- Joins two lengths of a rotating drive tube end to end inside a robot's forearm, and steadies a second shaft that runs through it.
- Both tubes are 28 mm outside. Each facing end has a socket 20 mm across and 26 mm deep.
- The tubes' ends stand 20 mm apart.
- Inner shaft: 12 mm, ground, up to 2,700 rpm. Its other bearings lie 490 mm to one side and 418 mm to the other.
- Bearing to be housed: a sealed drawn-cup needle bearing, 12 x 16 x 14 mm, within the 20 mm gap.
- Torque from tube to tube: 15 N m at peak, in both directions. The joint must stay straight, without heat distortion.
- 50 a year.

Without a bearing here the 12 mm shaft would span 908 mm and whirl at about 1,800 rpm, below its working speed. With it the longest span is 490 mm, and the limit rises to about 6,100 rpm.

Welding would warp the tubes, so I press them on. The bush is turned from S355 with a collar 28 mm across and 20 mm long, and a spigot 25 mm long at each end. Both spigots are ground to 20.04 mm. In a 20 mm socket that grips with about 50 MPa, and holds about 90 N m at 0.12 friction, six times the peak.

The needle bearing's seat is 15.97 mm, inside the collar, where the wall is thickest. A 14 mm bore forms its shoulder and clears the shaft by 1 mm. On the other side the bore opens to 16.5 mm, so the bearing goes in freely up to its seat. The spigot there is still 1.8 mm thick and sees about 18 MPa in torsion.

The model, in CadQuery:

```python
"""Steady bush."""

import cadquery as cq

LEAD = 0.5  # lead-in chamfer
SNUG = 0.03  # off the seat of a drawn cup

STEADY_LONG = 20
SPIGOT = 25
TUBE_SPIGOT = 20.04
STEADY_SEAT = 3
SEALED_NEEDLES = 14

spigot_r = TUBE_SPIGOT / 2
collar_r = 28 / 2
bore_r = 14 / 2
seat_r = (16 - SNUG) / 2
relief_r = 16.5 / 2
top = STEADY_LONG + SPIGOT
seat_end = STEADY_SEAT + SEALED_NEEDLES

# (radius, z), with a lead-in on every outer corner
outside = [
    (spigot_r - LEAD, -SPIGOT),
    (spigot_r, -SPIGOT + LEAD),
    (spigot_r, 0),
    (collar_r - LEAD, 0),
    (collar_r, LEAD),
    (collar_r, STEADY_LONG - LEAD),
    (collar_r - LEAD, STEADY_LONG),
    (spigot_r, STEADY_LONG),
    (spigot_r, top - LEAD),
    (spigot_r - LEAD, top),
]
inside = [
    (bore_r + LEAD, -SPIGOT),
    (bore_r, -SPIGOT + LEAD),
    (bore_r, STEADY_SEAT - LEAD),
    (bore_r + LEAD, STEADY_SEAT),
    (seat_r, STEADY_SEAT),
    (seat_r, seat_end - LEAD),
    (relief_r, seat_end),
    (relief_r, top - LEAD),
    (relief_r + LEAD, top),
]

result = (
    cq.Workplane("XZ")
    .polyline(outside + inside[::-1])
    .close()
    .revolve(360, (0, 0, 0), (0, 1, 0))
)
```
